- It keeps a keyed gear from sliding off the end of its shaft. One robot has two such places, and one washer should fit both; 120 a year.
- First place: gear bore 8 mm, keyway reaching 5 mm from the axis.
- Second place: gear bore 12 mm, keyway reaching 7.8 mm from the axis.
- In both, an M4 thread in the shaft's end, on the axis; the shaft ends just inside the gear's outer face.
- Datum: that face. A cover stands at least 5 mm beyond it, and nothing may touch it.
- End load in the first place: up to 1600 N. The shaft is the telescope's lead screw, and when the telescope draws in, the washer holds the screw to its bearings through the gear.
- End load in the second place: only light, since the gears are straight-toothed and the worm on that shaft has its own shoulders for its thrust.
- Greased and closed in.

The larger gear sets the diameter. Its keyway reaches 7.8 mm from the axis, so a 16 mm washer just covers it and holds the key in as well. On the smaller gear the same washer covers more than enough.

With 5 mm to the cover, a screw head on top of a 3 mm washer would touch it. I sink it instead: a 90° countersink opens from the 4.5 mm hole to 9 mm, and the M4 head ends flush. That needs about 2.2 mm of depth. At 3 mm thick, the washer keeps 0.8 mm of straight hole under the cone and leaves 2 mm to the cover.

The lead screw's 1600 N pass from the screw head through the washer to the gear's face. Round the 8 mm bore the washer is still 2.5 mm thick, so some 63 mm² carry 25 N/mm² in shear, which is little for 303. The M4 screw, with 8.78 mm², sees about 180 N/mm² from this load; in stainless A2-70 it yields at 450.

It is turned from 303 bar, drilled, countersunk and parted off in one go, then tumbled. This steel cuts freely and needs no plating.

The model, in FreeCAD:

```python
"""Gear washer."""

import FreeCAD as App
import Part
from FreeCAD import Vector

# countersunk for M4
section = Part.Face(Part.makePolygon([
    Vector(4.5 / 2, 0, 0),
    Vector(4.5 / 2, 0, 0.77),
    Vector(8.96 / 2, 0, 3),
    Vector(16 / 2, 0, 3),
    Vector(16 / 2, 0, 0),
    Vector(4.5 / 2, 0, 0),
]))

washer = section.revolve(Vector(0, 0, 0), Vector(0, 0, 1), 360)

result = washer
Part.show(result)
```
